Power and air reach our machine from overhead. This piece is the short upright housing on the roof between the two inlets and the hole where their lines enter. It is made 40 times a year.

- **Top:** a steel lid, 60 x 150, closes it for good and carries a power inlet and an air coupling side by side, 70 apart. Both hang 15 below the lid. A cable of 8 mm and a tube of 6 mm leave them downward and need room to bend.
- **Bottom:** it stands for good on a steel foot plate over a 36 mm hole in the roof, whose centre lies 9 to one side of the housing's axis.
- **Front, a 60 mm side:** two thin leads from a signal tower enter through a grommet for a 25 mm hole, 45 above the foot plate.

The top of the signal tower is 298 above the roof, and the housing must stay below it. Someone will tug on the plugs.

A closed steel section between two welded plates is the simplest housing here, so I saw it from 60 x 150 rectangular tube with a 2 mm wall. S235 welds to lid and foot without trouble, and the tube is stiff against tugs at the plugs. Folding a box from sheet would add a seam to weld.

The section matches the lid, so the weld runs round the outside. Inside, 56 x 146 remains: both inlets fit side by side, and the roof hole, 9 off the axis and 36 wide, lies wholly within it.

The length is 215. The inlets take the top 15, and the lines have the rest to bend towards the roof hole. With both plates the housing stays well under the tower's top.

The only machining is one 25 mm hole in the front wall, 45 from the lower end, for the tower's grommet.

The part in build123d (millimetres):

```python
"""Trunking."""

from build123d import *

TRUNK = (60, 150)
TRUNK_H = 215
TOWER_HOLE = 25
TOWER_HOLE_Z = 45
HIGH = (Align.CENTER, Align.CENTER, Align.MAX)


def face(axis, at):
    """The plane that looks along "+X", "-Y" and so on. Its two coordinates are the piece's other two, in their order."""
    k, sign = "XYZ".index(axis[1]), int(axis[0] + "1")
    u, v = (i for i in range(3) if i != k)
    unit = lambda i, size=1: Vector(*(size * (j == i) for j in range(3)))
    return lambda a, b: Plane(unit(k, at) + unit(u, a) + unit(v, b), unit(u), unit(k, sign)).location


def spots(on, points):
    return [on.location * Pos(*p) if isinstance(on, Plane) else on(*p) for p in points]


def drill(on, points, d, depth):
    with Locations(*spots(on, points)):
        Cylinder(d / 2, depth, align=HIGH, mode=Mode.SUBTRACT)


with BuildPart() as trunk:
    with BuildSketch():
        RectangleRounded(*TRUNK, 4)
        RectangleRounded(TRUNK[0] - 4, TRUNK[1] - 4, 2, mode=Mode.SUBTRACT)
    extrude(amount=TRUNK_H)
    drill(face("-Y", -TRUNK[1] / 2), [(0, TOWER_HOLE_Z)], TOWER_HOLE, 3)

result = trunk.part
```
